This body holds a two-jaw lathe chuck together at 3,000 rpm, in chips and coolant; 600 are needed a year. Back from the centre of its front face, the back plate's 220 mm spigot ends at 84 mm, entering 5 mm, with six M16 bolts on 171.4 mm at 60, 90 and 120° either side of the jaw line; a 105 mm plunger slides on the axis between a front stop at 11 mm and a 4 mm circlip whose front lies at 74 mm; a 133.8 x 6 mm cover lies flush in front, held by four M6 screws on 120 mm at 60 and 120° either side of the jaw line. Two opposed jaws, 40 mm wide and 55 deep, with 60 x 15 mm ribs centred at 30.5 mm, slide out to radius 123.5; each grips with 35 kN 24 mm ahead of the face and is pulled 42 mm behind it, and an M16 safety bolt must rise 7 mm into each way at radius 75.

Each jaw tips with 35 kN x 66 mm = 2.3 kN m, so the jaw ways decide the body. I turn it from a tempered 42CrMo4 forging and mill both ways in one straight run, which lines them up.

- The ways are 40 mm wide and 55.5 mm deep, so the jaw's underside runs 0.5 mm clear.
- The rib slots are 61 mm wide. The ribs bear on their front and rear faces, 15 mm apart, and not on their edges, under 23 mm of steel. Within radius 67 the cover's seat leaves 17 mm of it, and there the tipping jaw's inner end presses forward. Spread along 73 mm of both ribs, the load peaks at 3 x 2.3 kN m / (73 mm)² = 1.3 kN/mm; acting 6 mm from the slot's edge, it bends the 17 mm at 1,300 x 6 x 6 / 17² = about 160 MPa, and tempered 42CrMo4 yields above 500 MPa.
- Behind the way floors, 28.5 mm of steel ties the two halves together.
- A diameter of 254 mm covers the jaw ends by 3.5 mm on the jaw line. With the jaws fully open the ribs' outer corners, at radius 127.1, stand 0.1 mm proud; they draw in as the jaws close.

Ways and bore are hardened and ground. A 107 mm relief at the bore's front end gives the wheel its run-out, and the floor there narrows to 98 mm to stop the plunger. Each safety bolt gets a thread behind the way floor, and a counterbore that sinks its head below the back plate's seat.

The model, in build123d:

```python
"""Body. Origin: centre of the face."""

from math import cos, radians, sin, tan
from build123d import *

EDGE = 0.5  # chamfer at edges and mouths of holes
DRILL_POINT = 140
THREADS = {4: (0.7, 3.3), 6: (1, 5), 10: (1.5, 8.5), 12: (1.75, 10.2), 16: (2, 14)}  # metric coarse: pitch, tap drill
BODY_D, BODY_T = 254, 89
RIM_CHAMFER = 2.5
REAR_CHAMFER = 1
RECESS_D, RECESS_DEPTH = 220, 5  # takes the back plate of a 10 in power chuck
MOUNT_CIRCLE, MOUNT_ANGLES = 171.4, (60, 90, 120, 240, 270, 300)  # M16 bolts, as on an A2-8 nose
MOUNT_D, MOUNT_CBORE_D, MOUNT_CBORE_DEPTH = 17.5, 26, 17
SCREW_ANGLES = (60, 120, 240, 300)  # work stop holes and cover screws
STOP_CIRCLE, STOP_M = 222, 10
EYE_Z, EYE_M = -51, 10  # takes a lifting eye
STOP_DEPTH, EYE_DEPTH = 18, 18  # lengths of their threads
RING_DS, RING_DEPTH = (143, 200), 0.4
BORE_D, BORE_FLOOR, MOUTH_D = 105, -11, 98  # guides the plunger and stops it in front
BORE_RELIEF_D, BORE_RELIEF_W = 107, 4  # run-out for the grinding wheel
CLIP_D = 109
CLIP_GROOVE_W = 4.15
CLIP_SEAT = -78
WAY_W, WAY_FLOOR = 40, -55.5
RIB_SLOT_W, RIB_T, RIB_Z = 61, 15, -30.5
LEAD_IN, LEAD_IN_ANGLE = 1.5, 30  # chamfer on the floor's outer edge
STOPPER_R = 75
STOPPER_M = 16
STOPPER_SEAT, STOPPER_CBORE_D = -73.5, 26  # the back plate covers their low heads
STOPPER_RUN_OUT = 6  # plain hole under the head, where the bolt's thread runs out
COVER_D = 134
COVER_CIRCLE = 120
COVER_M = 6
COVER_T = 6
COVER_SCREW_L = 12
FROM_Y = (Align.CENTER, Align.MIN)
UP, DOWN = (Align.CENTER, Align.CENTER, Align.MIN), (Align.CENTER, Align.CENTER, Align.MAX)


def on_circle(diameter, angles):
    return [(diameter / 2 * cos(radians(a)), diameter / 2 * sin(radians(a))) for a in angles]


def point_length(d):
    return d / 2 / tan(radians(DRILL_POINT / 2))


def drilled(d, depth):
    """A drilled hole with its point, from z = 0 down."""
    with BuildPart() as hole:
        with BuildSketch(Plane.XZ):
            Polygon((0, 0), (0, -depth - point_length(d)), (d / 2, -depth), (d / 2, 0), align=None)
        revolve(axis=Axis.Z)
    return hole.part


def tapped(d, depth):
    """A tapped hole with a chamfered mouth, drilled three pitches deeper than its thread."""
    pitch, core = THREADS[d]
    with BuildPart() as hole:
        add(drilled(core, depth + 3 * pitch))
        Cylinder(d / 2, depth, align=DOWN)
        Cone(d / 2, d / 2 + EDGE, EDGE, align=DOWN)
    return hole.part


def ring_groove(d):
    """A fine 90 degree groove in the face at z = 0."""
    with BuildPart() as groove:
        with BuildSketch(Plane.XZ):
            Polygon((d / 2 - RING_DEPTH, 0), (d / 2, -RING_DEPTH), (d / 2 + RING_DEPTH, 0), align=None)
        revolve(axis=Axis.Z)
    return groove.part


r, back = BODY_D / 2, RECESS_DEPTH - BODY_T
with BuildPart() as body:
    with BuildSketch(Plane.XZ) as section:
        Polygon((COVER_D / 2, 0), (COVER_D / 2, -COVER_T), (MOUTH_D / 2, -COVER_T), (MOUTH_D / 2, BORE_FLOOR),
                (BORE_RELIEF_D / 2, BORE_FLOOR), (BORE_RELIEF_D / 2, BORE_FLOOR - BORE_RELIEF_W),
                (BORE_D / 2, BORE_FLOOR - BORE_RELIEF_W), (BORE_D / 2, back), (RECESS_D / 2, back),
                (RECESS_D / 2, -BODY_T), (r, -BODY_T), (r, 0), align=None)
        for corner, size in [((r, 0), RIM_CHAMFER), ((COVER_D / 2, 0), EDGE), ((r, -BODY_T), REAR_CHAMFER),
                             ((RECESS_D / 2, -BODY_T), REAR_CHAMFER), ((BORE_D / 2, back), REAR_CHAMFER)]:
            chamfer(section.vertices().sort_by_distance((*corner, 0))[0], size)
    revolve(axis=Axis.Z)
    with Locations((0, 0, CLIP_SEAT)):
        Cylinder(CLIP_D / 2, CLIP_GROOVE_W, align=UP, mode=Mode.SUBTRACT)
    for d in RING_DS:
        add(ring_groove(d), mode=Mode.SUBTRACT)

    # both guideways in one run
    with BuildSketch(Plane.YZ):
        with Locations((0, WAY_FLOOR)):
            Rectangle(WAY_W, -WAY_FLOOR, align=FROM_Y)
        with Locations((0, RIB_Z)):
            Rectangle(RIB_SLOT_W, RIB_T)
        Polygon((-WAY_W / 2 - EDGE, 0), (-WAY_W / 2, -EDGE), (WAY_W / 2, -EDGE), (WAY_W / 2 + EDGE, 0), align=None)
    extrude(amount=r, both=True, mode=Mode.SUBTRACT)
    with BuildSketch(Plane.XZ):
        Polygon((r - LEAD_IN, WAY_FLOOR), (r, WAY_FLOOR - LEAD_IN / tan(radians(LEAD_IN_ANGLE))), (r, WAY_FLOOR), align=None)
        mirror(about=Plane.YZ)
    extrude(amount=WAY_W / 2, both=True, mode=Mode.SUBTRACT)

    with Locations(*on_circle(MOUNT_CIRCLE, MOUNT_ANGLES)):
        CounterBoreHole(MOUNT_D / 2, MOUNT_CBORE_D / 2, MOUNT_CBORE_DEPTH)
        Cone(MOUNT_CBORE_D / 2, MOUNT_CBORE_D / 2 + EDGE, EDGE, align=DOWN, mode=Mode.SUBTRACT)
        with Locations((0, 0, -MOUNT_CBORE_DEPTH)):
            Cone(MOUNT_D / 2, MOUNT_D / 2 + EDGE, EDGE, align=DOWN, mode=Mode.SUBTRACT)
    with Locations(*on_circle(STOP_CIRCLE, SCREW_ANGLES)):
        add(tapped(STOP_M, STOP_DEPTH), mode=Mode.SUBTRACT)
    with Locations((0, 0, -COVER_T)), Locations(*on_circle(COVER_CIRCLE, SCREW_ANGLES)):
        add(tapped(COVER_M, COVER_SCREW_L), mode=Mode.SUBTRACT)
    with Locations(Location((0, r, EYE_Z), (-90, 0, 0))):
        add(tapped(EYE_M, EYE_DEPTH), mode=Mode.SUBTRACT)
    with Locations((STOPPER_R, 0, back), (-STOPPER_R, 0, back)):
        Cylinder(STOPPER_M / 2, WAY_FLOOR - back, align=UP, mode=Mode.SUBTRACT)
        Cylinder(STOPPER_CBORE_D / 2, STOPPER_SEAT - back, align=UP, mode=Mode.SUBTRACT)
        with Locations(Location((0, 0, STOPPER_SEAT - back), (180, 0, 0))):
            add(drilled(MOUNT_D, STOPPER_RUN_OUT), mode=Mode.SUBTRACT)

result = body.part
```
